- Job: spread the force of four springs over a copper boiling plate, which cools a processor in an insulating fluid at 48 °C.
- Datum: centre of the plate's upper face.
- Plate: 76 x 80 mm. A porous layer, 53 x 71 x 0.5 mm, lies in its middle and must stay open to the fluid.
- Screws: four at (±32.5, ±28), with 4 mm shoulders. Their heads are 15.9 mm above the plate. A 5.2 mm collar on each, starting 13.3 mm below the head, must not pass through the frame.
- Springs: 10 mm outside diameter, 18.1 mm free length, 41.7 N/mm. Each is to press with 175 N.
- The processor socket's own screws, with 5.5 mm heads at (±30, ±55), lie lower and must stay reachable from above.
- Memory sockets begin at x = ±43.8.
- Number: 4,000 a year.

The springs settle the thickness. For 175 N each must be compressed 4.2 mm, to 13.9 mm, which leaves 2 mm of the 15.9 mm for the frame.

It is stainless 304, which suits the fluid. A flat piece of one thickness can be stamped complete at 4,000 a year.

The opening is 54 x 72 mm, so the porous layer has 0.5 mm of room all round. The four holes are 4.4 mm: free on the 4 mm shoulders, but too small for the 5.2 mm collars. Each spring's footprint runs from x = 27.5 to 37.5. It therefore stands wholly on the frame, with the plate, which reaches x = 38, directly beneath. The frame is squeezed there rather than bent.

Outside it measures 78 x 116 mm, 4.8 mm clear of the memory sockets. Its corners are cut back by 20 mm, which leaves almost 3 mm around the heads of the socket's screws, so a driver reaches them with the frame in place.

CAD program (FreeCAD, mm):

```python
"""CPU frame."""

import FreeCAD as App
import Part
from FreeCAD import Vector

CPU = dict(springs=(65, 56), frame=(78, 116), opening=(54, 72), corner=20)
RETAINER_T = 2
RETAINER_R = 3
OPENING_R = 2
SHOULDER_HOLE = 4.4

site = CPU


def plate(length, width):
    return Part.makeBox(length, width, RETAINER_T, Vector(-length / 2, -width / 2, 0))


def vertical_edges(shape):
    return [e for e in shape.Edges if e.BoundBox.ZLength > RETAINER_T / 2]


opening = plate(*site["opening"])
opening = opening.makeFillet(OPENING_R, vertical_edges(opening))

frame = plate(*site["frame"])
frame = frame.makeChamfer(site["corner"], vertical_edges(frame))
frame = frame.makeFillet(RETAINER_R, vertical_edges(frame))
frame = frame.cut(opening)

dx, dy = site["springs"]
for x in (-dx / 2, dx / 2):
    for y in (-dy / 2, dy / 2):
        frame = frame.cut(Part.makeCylinder(SHOULDER_HOLE / 2, RETAINER_T, Vector(x, y, 0)))

result = frame
Part.show(result)
```
